- Hot dross from plasma cutting falls into a ten-sided steel liner that lies behind a chuck's bore. The liner's front end needs a dam, so that dross doesn't run into the bearing just outside it.
- Measured from the common horizontal axis: the liner is 306 mm to the outside of its flat sides, with 3 mm walls.
- The chuck's bore ahead is 580 mm across. Pipe ends may pass through it, and dross is raked out the same way.
- A felt ring, radius 294 to 306 mm, must be carried on the dam's front and pressed against a turning face.
- The dam stands still. It sees heat, sparks and the rake.
- One per machine; ten a year.

The dam is a flat ring, laser cut from 3 mm S235, the same kind of sheet as the liner, so the two weld together easily and stand the heat alike.

Its outside copies the liner's ten sides, 306 mm from the axis, with the corners rounded to match folded sheet. The seam can then run all round without a gap.

The bore is the one free size. At 584 mm it stands 11 mm inside the liner's walls at the middle of each side, and more in the corners, which holds back loose dross. It also stays 2 mm outside the chuck's bore, so a pipe that passes the chuck doesn't catch on it. And it leaves a flat face from radius 292 outward, which backs the felt ring over its whole width.

A round hole suits the round felt and bore; a ten-sided one would leave the felt unsupported at the corners.

The part in FreeCAD (millimetres):

```python
"""Liner lip."""

import math

import FreeCAD as App
import Part
from FreeCAD import Vector

SHEET = 3
SHEET_R = 3  # inside radius of all bends
FOLD = SHEET + SHEET_R
SIDES = 10
LINER_R = 306
LINER_LIP_BORE = 584  # a lip keeps dross in the liner, from where it is raked out through the chuck


def decagon(to_side):
    """A ten-sided outline with a side facing +x."""
    corner = to_side / math.cos(math.pi / SIDES)
    angles = [(2 * i + 1) * math.pi / SIDES for i in range(SIDES)]
    points = [Vector(corner * math.cos(a), corner * math.sin(a), 0) for a in angles]
    return Part.Face(Part.makePolygon(points + points[:1]))


lip = decagon(LINER_R).extrude(Vector(0, 0, SHEET))
upright = [e for e in lip.Edges if e.BoundBox.ZLength > SHEET / 2]
lip = lip.makeFillet(FOLD, upright)
lip = lip.cut(Part.makeCylinder(LINER_LIP_BORE / 2, SHEET))

result = lip
Part.show(result)
```
